This body carries liquid from an inlet past a 950 kHz vibrating plate to a quartz outlet. Distances run back from its front face; 300 a year.

- Axis 38° below level, inlet side up. No air at plate; chamber drains.
- Water or dilute ammonia-peroxide, 2 bar, 1.5 L/min.
- Front: M22 × 1 retainer, 8 deep. Behind it, quartz flange 11 × 2, stub 8 × 1, mouth 6, O-ring 8 × 1.5.
- Plate: wet face at 37; 22.2 diameter, 2.2 thick, four ears 9.7 wide reaching 24.6. O-ring 19 × 1.5. Clamping legs behind the ears must not turn.
- Barrel: M26 × 1, ending 0.3 behind a shoulder at 28; seal bore 26.4 to 31.5, O-ring 24 × 1.5; bore 25 beyond 38.
- Inlet: R1/8 at 19.
- Bracket: two faces 17.5 from the axis, opposite the inlet and 90° from it, on the right seen from the front with the inlet up; M4 screws at 19 reach 7.2 in.
- Held by a 5 mm pin during tightening.

The liquids call for a fluoropolymer, and the threads for a stiff one, so the body is turned from PCTFE rod, then milled.

The chamber is a cone of 15° half angle, from 18.5 mm at the plate to a 6 mm throat that matches the quartz. Its lower wall falls at 23°, so it drains.

Air would gather at the plate's top edge. The inlet is therefore a blind port, and a 4 mm hole runs from it to that edge. The hole leans 10°, since parallel to the axis it would lie open to the cone from end to end; a second plunge, 1 mm over, removes the feather edge.

A slotted crown, 22.5 mm inside, centres the plate, and its four 10 mm keyways hold ears and legs against turning. Both wetted seals get a 1.2 mm gap, a 20% squeeze. The barrel's O-ring sits in a 24 mm groove ahead of the thread.

The 36 mm collar gives depth for the port and for 8.7 mm of M4 thread, and has a 2 mm deep pin recess.

The model, in build123d:

```python
"""Front body."""

from math import radians, tan
from build123d import *

BREAK = 0.3  # broken edges
LEAD = 0.7
RELIEF_W = 2
UNDERCUT = 0.1
PIPE_D = 9.728
PIPE_CORE = 8.6
CORD, GLAND = 1.5, 1.2  # O-rings are squeezed 20%
NOSE_D, NOSE_L = 27.5, 10
COLLAR_D, COLLAR_L, BODY_EDGE = 36, 18, 1
SEAT = 17.5  # from the axis to the two flats that lie on the bracket
RECESS_D, RECESS_DEPTH = 5, 2  # takes a pin spanner
SPIGOT_THREAD, SPIGOT_L, SPIGOT_LAND = 26, 9, 1.5
CROWN_D, CROWN_BORE, CROWN_L = 24.6, 22.5, 5  # centres plate and clamping legs, and pilots the barrel
KEYWAY_W = 10
BARREL_SEAL = 24  # the O-ring in the spigot's relief keeps spray out of the barrel; both its seats lie clear of the thread's roots
CHAMBER_D, THROAT_D, TAPER = 18.5, 6, 15  # sound cone and its half angle
PLATE_SEAL = 19  # bore of the plate's O-ring
PORT_X, SPOT_D, PORT_DEPTH, PORT_TAP = 17.3, 11, 10.3, 8.9  # the inlet's spot face, and depths under it
FEED_D, FEED_TILT, FEED_L = 4, 10, 14  # opens at the chamber's highest point and flushes the air off the plate
TRIM, TRIM_L = 1, 11  # a second plunge takes off the feather edge between feed and cone
MOUNT = 4
MOUNT_CORE, MOUNT_TAP, MOUNT_DEPTH = 3.3, 8.7, 9.9
COLLAR_Z = NOSE_L + COLLAR_L
PORT_Z = NOSE_L + COLLAR_L / 2
PLATE_Z = COLLAR_Z + SPIGOT_L
CROWN_Z = PLATE_Z + CROWN_L
SPIGOT_THREAD_Z = COLLAR_Z + SPIGOT_LAND + RELIEF_W
THROAT_Z = PLATE_Z - GLAND - (CHAMBER_D - THROAT_D) / 2 / tan(radians(TAPER))
FEED_AT = Pos((CHAMBER_D - FEED_D - BREAK) / 2, 0, PLATE_Z - GLAND) * Rot(0, -FEED_TILT, 0)
RETAINER_THREAD = 22
RETAINER_L = 8
FLANGE_T = 2
POCKET_D = 11.6
POCKET_Z = RETAINER_L + FLANGE_T + GLAND
BARREL_D = 29
ON_BASE = (Align.CENTER, Align.CENTER, Align.MIN)


def rod(d, z0, z1, mode=Mode.ADD):
    with Locations((0, 0, z0)):
        Cylinder(d / 2, z1 - z0, align=ON_BASE, mode=mode)


def bore(d, z0, z1):
    rod(d, z0, z1, Mode.SUBTRACT)


def cone(d0, d1, z0, z1, mode=Mode.ADD):
    with Locations((0, 0, z0)):
        Cone(d0 / 2, d1 / 2, z1 - z0, align=ON_BASE, mode=mode)


def cross(width):
    """Two crossed bars that span the crown."""
    for angle in (0, 90):
        Rectangle(BARREL_D, width, rotation=angle)


def rims(piece, *places):
    """The round edges at each (diameter, z)."""
    return [e for e in piece.edges().filter_by(GeomType.CIRCLE) for d, z in places
            if abs(e.radius - d / 2) + (e.arc_center - Vector(0, 0, z)).length < 0.001]


def on_collar(angle, r):
    """A place on the collar's middle, facing out, so many degrees from the inlet."""
    return Rot(0, 0, angle) * Pos(r, 0, PORT_Z) * Rot(0, 90, 0)


with BuildPart() as body:
    rod(NOSE_D, 0, NOSE_L)
    rod(COLLAR_D, NOSE_L, COLLAR_Z)
    chamfer(rims(body, (NOSE_D, 0), (COLLAR_D, NOSE_L), (COLLAR_D, COLLAR_Z)), BODY_EDGE)
    rod(SPIGOT_THREAD, COLLAR_Z, COLLAR_Z + SPIGOT_LAND)  # spigot for the barrel
    rod(BARREL_SEAL, COLLAR_Z, SPIGOT_THREAD_Z)
    rod(SPIGOT_THREAD, SPIGOT_THREAD_Z, PLATE_Z)
    chamfer(rims(body, (SPIGOT_THREAD, PLATE_Z)), LEAD)
    rod(CROWN_D, PLATE_Z, CROWN_Z)  # crown and its keyways
    chamfer(rims(body, (CROWN_D, CROWN_Z)), BREAK)
    bore(CROWN_BORE, PLATE_Z, CROWN_Z)
    with BuildSketch(Plane.XY.offset(PLATE_Z)):
        cross(KEYWAY_W)
    extrude(amount=CROWN_L, mode=Mode.SUBTRACT)
    bore(PLATE_SEAL + 2 * CORD, PLATE_Z - GLAND, PLATE_Z)  # gland, chamber and throat
    cone(THROAT_D, CHAMBER_D, THROAT_Z, PLATE_Z - GLAND, Mode.SUBTRACT)
    bore(THROAT_D, POCKET_Z, THROAT_Z)
    bore(POCKET_D, RETAINER_L, POCKET_Z)  # nozzle seat
    bore(RETAINER_THREAD, 0, RETAINER_L)
    bore(RETAINER_THREAD + 2 * UNDERCUT, RETAINER_L - RELIEF_W, RETAINER_L)
    with Locations(on_collar(0, PORT_X)):  # Rp1/8 inlet
        bore(SPOT_D, 0, BODY_EDGE)
        CounterBoreHole(PIPE_CORE / 2, PIPE_D / 2, PORT_TAP, PORT_DEPTH)
    with Locations(FEED_AT):
        bore(FEED_D, -FEED_L, GLAND)
        with Locations((-TRIM, 0)):
            bore(FEED_D, -TRIM_L, GLAND)
    for flat in (on_collar(90, SEAT), on_collar(180, SEAT)):
        split(bisect_by=Plane(flat), keep=Keep.BOTTOM)
        with Locations(flat):
            CounterBoreHole(MOUNT_CORE / 2, MOUNT / 2, MOUNT_TAP, MOUNT_DEPTH)
    with Locations(on_collar(270, COLLAR_D / 2)):
        Hole(RECESS_D / 2, RECESS_DEPTH)

result = body.part
```
